Inside a vacuum gate valve, two parallel plates are forced 3.48 mm apart to lock and must be drawn together again, with at least 40 N still acting when they are closed up. The spring joins a ledge on the gate, centred at x = −31 mm with its face at z = −0.2, to one on the other plate at x = 32 with its face at z = +0.2 (datum: port axis and middle plane, gate on the −z side). Each ledge is 12 mm long in x and 56 mm wide, the spring lies on its inner face under a bar with 1 mm rounded edges, and four M4 screws at 15 mm pitch pass through; it works at 120 °C in high vacuum for 20,000 cycles.

The two ledges' faces differ by only 0.4 mm in height, so a flat leaf suits better than coils. It is laser-cut from 0.8 mm hard stainless 301, which needs no coating in vacuum, and then bent.

The leaf is 56 mm wide and 75 mm long, with four 4.5 mm holes at each end. It crosses from the inner face of one ledge to that of the other. As fitted it has a step of only 0.4 mm.

About 53 mm is free to bend, so the stiffness is 12EI/L³ = 37 N/mm. I form it 1.15 mm beyond the fitted shape, which gives 42 N at rest. Locked, it is bent 1.15 + 3.48 = 4.63 mm. The stress is then 3Etδ/L² = 750 MPa, below the 965 MPa or so at which full-hard strip yields. Flats reach 2 mm past the bars, so the bends lie clear of the clamped edges.

The part in CadQuery (millimetres):

```python
"""Leaf spring. The counter plate's end crosses to the gate's side, so that the leaf draws the plates together."""

import cadquery as cq

GAP = 10.4
GATE_ROW_X = -31
COUNTER_ROW_X = 32
ROW_PITCH = 15
ROW_SCREWS = 4
BAR_W = 12
BAR_L = 56
LEDGE_H = 5
LEAF_T = 0.8
LEAF_FLAT = 8
M4_CLEAR = 4.5
LEAF_RISE = 2 * LEDGE_H + LEAF_T - GAP
ROW = [(k - (ROW_SCREWS - 1) / 2) * ROW_PITCH for k in range(ROW_SCREWS)]

line = [
    (GATE_ROW_X - BAR_W / 2, LEAF_RISE / 2),
    (GATE_ROW_X + LEAF_FLAT, LEAF_RISE / 2),
    (COUNTER_ROW_X - LEAF_FLAT, -LEAF_RISE / 2),
    (COUNTER_ROW_X + BAR_W / 2, -LEAF_RISE / 2),
]
leaf = (
    cq.Workplane("XZ")
    .polyline([(x, z - LEAF_T / 2) for x, z in line] + [(x, z + LEAF_T / 2) for x, z in reversed(line)])
    .close()
    .extrude(BAR_L / 2, both=True)
    .copyWorkplane(cq.Workplane("XY", origin=(0, 0, LEAF_T)))
    .pushPoints([(x, y) for x in (GATE_ROW_X, COUNTER_ROW_X) for y in ROW])
    .hole(M4_CLEAR)
)

result = leaf
```
